Both ends of a robot's upper arm, an aluminium tube 95 mm outside, need an end piece that joins it to a joint's port, takes 200 Nm of bending and keeps out splashes. With the port's face as zero and the tube on the positive side, the port is 116 mm outside and bored 100 mm to a ledge at −13 that runs in to 92 mm; eight M4 countersunk screws come in radially at −5.75, the first at 22.5°, and reach 8 mm past the bore, and a 4.1 mm slot at 0° sets the angle. Four thin cables pass through the middle, the two joints' axes must end up parallel, and 100 pieces a year are called for.

This is a turned ring in 6061-T6 with radial holes. Its 99.96 mm spigot stands on the port's ledge and leaves 0.1 mm at the face, so only one surface seats. A groove leaves 1.15 mm for a 1.5 mm O-ring, which squeezes it by 23 %. The spigot's wall is 15 mm, from a 70 mm cable hole outward, so the eight M4 threads stay blind. A 4 mm dowel fits the slot.

On the other side the tube sits 15 mm deep in a 95.3 mm bore, bonded with a 0.15 mm film. Bending shears the film by 200,000/(π × 47.5² × 15) = 1.9 MPa at most, which a structural adhesive stands. Four M5 set screws centre the tube while it cures, and two 4 mm dowels at ±30° fix its angle.

Outside, the ring tapers from 116 mm to 100 mm.

CAD program (build123d, mm):

```python
"""Collar."""

import math
from dataclasses import dataclass
from functools import cache
from build123d import *

UPPER_D = 95
BOND = 0.15
COLLAR_H, COLLAR_SEAT, COLLAR_SCREW_Z = 17, 2, 9
STANDOFF_TOP = 6
BOARD_T = 1.6
BOARD_NOTCH = (16, 12)
SIGNAL_SET_BACK = 6.5
O_GROOVE = (2, 1.15)
SLIP = 0.02
WAVE_SPRING = (1.2, 0.4)


@dataclass(frozen=True)
class Module:
    """One size of joint. z runs along its axis from the side port's centre, the output at -z; the port looks along +x."""
    name: str
    # outside
    r: float
    port_r: float
    port: float
    lip: float
    face: float
    slant_z: float
    slant: float
    top: float
    arch: tuple  # the shallow recess on each flank, at the output end: width, height, depth
    # coupling
    spigot_r: float
    spigot: float
    pocket_r: float
    window: tuple  # z, diameter
    screw: int
    count: int
    coupling_screw: int
    key: tuple  # dowel diameter, length
    dish: tuple  # radius, depth
    hub_r: float
    # reducer
    gear: int
    gear_r: float
    bolt_r: float
    bolt: tuple  # thread, length
    tap_relief: float  # diameter of the flute in the chamber's wall that lets a drill's or tap's holder down to each bolt hole, if it needs one
    gear_z: tuple  # bearing front, cup base, cup floor, circular spline front, its back
    race_r: float
    cup_r: float
    pilot: tuple  # radius, height
    clamp: tuple  # spigot radius, flange radius, flange thickness
    clamp_screw: tuple  # thread, length, circle radius
    wave_screw: tuple  # thread, length, circle radius
    drive_pin: tuple  # diameter and length of the two dowels through clamp ring, flexspline, inner ring and output flange
    # motor
    shoulder_z: float
    stator: tuple  # bore radius, outer radius, front, back
    magnet: tuple  # bore radius, front, back
    front_bearing: tuple  # bore, outside, width
    rear_bearing: tuple
    seal: tuple
    tube_seal: tuple
    seat_z: float
    rear_t: float
    rear_spigot: float
    tube: tuple  # outside diameter, wall
    bush: tuple  # outside diameter, length
    # brake, encoders and board
    brake: tuple  # radius, height
    brake_screw: tuple  # circle radius, length
    standoff: tuple  # circle radius, length
    board_r: float
    lead: tuple  # the motor's lead: its diameter, circle radius and angle; its hole in the rear flange; the diameter of its three wires
    ring_screw: tuple  # set screw of the encoder rings: thread, length
    heat_post: tuple  # diameter, x, y
    bus_plug: tuple  # from the cores' bend to the plug's mouth, pitch of the power pins, offset of the signal plug
    stacked_inlet: bool  # the power plug at the notch has its pins one above the other, so that it can't be swapped with the one behind the fuse
    motor_plug: tuple  # it lies on the board and looks along -x: x and y of its mouth, its pitch; x and y of its notch's corner; x and y where the wires come up
    peg: tuple  # hole for a power plug's peg: distance behind the mouth, diameter
    core: tuple  # diameter of the two power cores, and the pitch at which they and the two pairs pass the joint

    lip_r = property(lambda s: s.port_r - 2)
    nose = property(lambda s: s.face + 1)
    chamber_r = property(lambda s: s.gear_r + 0.3)
    rear_r = property(lambda s: s.stator[1] - 2)
    rear_z = property(lambda s: s.seat_z + s.rear_t)
    front_z = property(lambda s: s.shoulder_z + 1)
    rear_face = property(lambda s: s.seat_z - s.rear_spigot)
    rear_bearing_z = property(lambda s: s.rear_face - 1)
    spring_seat = property(lambda s: s.rear_bearing_z + s.rear_bearing[2] + WAVE_SPRING[0])
    shaft_front = property(lambda s: s.gear_z[4] - 2.5)
    shaft_bore = property(lambda s: s.bush[0] / 2 - 0.25)
    tail_r = property(lambda s: s.rear_bearing[0] / 2 - 0.25)
    flat = property(lambda s: s.tail_r - 0.9)
    ring_r = property(lambda s: s.tail_r - 0.5)  # the motor encoder's seat
    brake_top = property(lambda s: s.rear_z + s.brake[1])
    reader_top = property(lambda s: s.rear_z + s.brake_screw[1] - 5)
    ring_z = property(lambda s: s.brake_top + 0.5)
    shaft_end = property(lambda s: s.reader_top - BOARD_T - 1.4)
    tube_from = property(lambda s: s.gear_z[1] - 3)
    lip_bore = property(lambda s: s.tube[0] - 2 * s.tube[1] + 1)
    tube_to = property(lambda s: s.reader_top + 5)
    board_z = property(lambda s: s.rear_z + s.standoff[1])
    cap_seat = property(lambda s: s.board_z + BOARD_T + STANDOFF_TOP)
    clamp_seat = property(lambda s: s.gear_z[2] + s.clamp[2] - s.clamp_screw[1])
    key_depth = property(lambda s: s.lip / 2 + s.key[0] / 2 + 0.5)
    bolts = property(lambda s: ring(s.bolt_r, s.count, 180 / s.count))
    clamp_bolts = property(lambda s: ring(s.clamp_screw[2], s.count, 180 / s.count))
    wave_bolts = property(lambda s: ring(s.wave_screw[2], 4, 45))
    rear_bolts = property(lambda s: ring(s.bolt_r, 4, 45))
    brake_bolts = property(lambda s: ring(s.brake_screw[0], 3))
    drive_pins = property(lambda s: ring(s.clamp_screw[2], 2))
    pin_z = property(lambda s: s.gear_z[2] + s.clamp[2] - s.drive_pin[1])
    lead_way = property(lambda s: ring(s.lead[1], 1, s.lead[2]))
    lead_inside = property(lambda s: s.lead[1] < s.brake[0])  # the lead passes through the brake, not beside it
    notch_x = property(lambda s: s.board_r - BOARD_NOTCH[0] / 4 - 1)  # where the cores pass the board's rim
    signal_mouth = property(lambda s: s.board_r - SIGNAL_SET_BACK)
    standoffs = property(lambda s: ring(s.standoff[0], 3, 60))
    coupling_angles = property(lambda s: [(k + 0.5) * 360 / s.count for k in range(s.count)])
    socket = property(lambda s: Plane((s.port, 0, 0), x_dir=(0, 0, -1), z_dir=(1, 0, 0)).location)


LARGE = Module("Large", r=59, port_r=58, port=82, lip=11.5, face=-67, slant_z=47, slant=13.5, top=87, arch=(104, 28, 0.8),
               spigot_r=50, spigot=13, pocket_r=46, window=(37, 16), screw=4, count=8, coupling_screw=14, key=(4, 10), dish=(35, 9), hub_r=36,
               gear=25, gear_r=53.5, bolt_r=48, bolt=(5, 55), tap_relief=15, gear_z=(-61, -48, -45, -37, -25), race_r=39, cup_r=31, pilot=(38, 2),
               clamp=(12, 24, 6), clamp_screw=(6, 30, 18), wave_screw=(3, 12, 16), drive_pin=(4, 26),
               shoulder_z=-20, stator=(26.6, 42.5, -10, 20), magnet=(19, -6, 16), front_bearing=(40, 52, 7), rear_bearing=(25, 37, 7),
               seal=(40, 52, 5), tube_seal=(18, 24, 3), seat_z=24, rear_t=6, rear_spigot=3, tube=(18, 1.5), bush=(20, 8),
               brake=(35, 20), brake_screw=(30, 35), standoff=(44, 40), board_r=53, lead=(5.1, 37.7, 200, 13, 2.1), ring_screw=(3, 4), heat_post=(14, -17, -42),
               bus_plug=(22, 5, 9.7), stacked_inlet=False, motor_plug=(-27.7, -26.5, 3.5, -39.5, -19.5, -43.5, -24.5), peg=(), core=(2.1, 2.5))
PITCH = {2: 0.4, 2.5: 0.45, 3: 0.5, 4: 0.7, 5: 0.8, 6: 1, 8: 1.25, 10: 1.5, 12: 1.75, 16: 2}
TOP = (Align.CENTER, Align.CENTER, Align.MAX)
CUT = Mode.SUBTRACT


def ring(r, n, start=0):
    return [(r * math.cos(a), r * math.sin(a)) for a in (math.radians(start + k * 360 / n) for k in range(n))]


def radial(r, z, angles):
    return [Rot(0, 0, a) * Pos(r, 0, z) * Rot(0, 90, 0) for a in angles]


def outline(points, plane=Plane.XY):
    """A closed outline; a third number rounds that corner."""
    with BuildSketch(plane) as sketch:
        with BuildLine():
            Polyline(*[p[:2] for p in points], close=True)
        make_face()
        for x, y, r in (p for p in points if len(p) == 3):
            fillet(sketch.vertices().sort_by_distance((x, y, 0))[0], r)
    return sketch.sketch


def chamfered(points):
    """A lathe profile (r, z); a third number chamfers that corner."""
    out = []
    for before, p, after in zip(points[-1:] + points[:-1], points, points[1:] + points[:1]):
        if len(p) == 2:
            out.append(p)
            continue
        for q in (before, after):
            f = p[2] / math.dist(p[:2], q[:2])
            out.append((p[0] + (q[0] - p[0]) * f, p[1] + (q[1] - p[1]) * f))
    return out


def section(points):
    return outline(chamfered(points), Plane.XZ)


def holes(places, d, depth):
    """Each place lies on the face and looks out of it."""
    with Locations(*places):
        Cylinder(d / 2, depth, align=TOP, mode=CUT)


def tapped(places, d, depth):
    holes(places, d, depth)
    holes(places, d - PITCH[d], depth + 3 * PITCH[d])


def spigot_profile(s, z):
    """From the spigot's end up to z, where the lip's face lies."""
    end, (w, deep), r = z - s.spigot, O_GROOVE, s.spigot_r - SLIP
    return [(r, end, 0.5), (r, end + 1), (s.spigot_r - deep, end + 1), (s.spigot_r - deep, end + 1 + w), (r, end + 1 + w)]


def spigot_taps(s, z):
    return radial(s.spigot_r, z - s.lip / 2, s.coupling_angles), s.screw, s.coupling_screw - (s.lip_r - s.spigot_r) + 1.3


def key_hole(s, z):
    return radial(s.spigot_r, z - s.lip / 2, [0]), s.key[0], s.key[1] / 2


COLLAR_ANGLES = (0, 90, 180, 270)
COLLAR_PINS = (-30, 30)  # dowels through collar and tube keep the elbow's axis parallel to the shoulder's


def collar_profile():
    s, bore = LARGE, UPPER_D / 2 + BOND
    return [(s.dish[0], -s.spigot, 1), *spigot_profile(s, 0), (s.spigot_r - SLIP, 0.1), (s.port_r, 0.1), (s.port_r, 1.5), (bore + 2.5, COLLAR_H), (bore, COLLAR_H, 0.5),
            (bore, COLLAR_SEAT), (s.dish[0], COLLAR_SEAT, 1)]


@cache
def make_collar():
    with BuildPart() as part:
        revolve(section(collar_profile()), Axis.Z)
        tapped(*spigot_taps(LARGE, 0))
        holes(*key_hole(LARGE, 0))
        holes(radial(LARGE.port_r, COLLAR_SCREW_Z, COLLAR_ANGLES), 5, 14)
        holes(radial(LARGE.port_r, COLLAR_SCREW_Z, COLLAR_PINS), 4, 14)
    return part.part


result = make_collar()
```
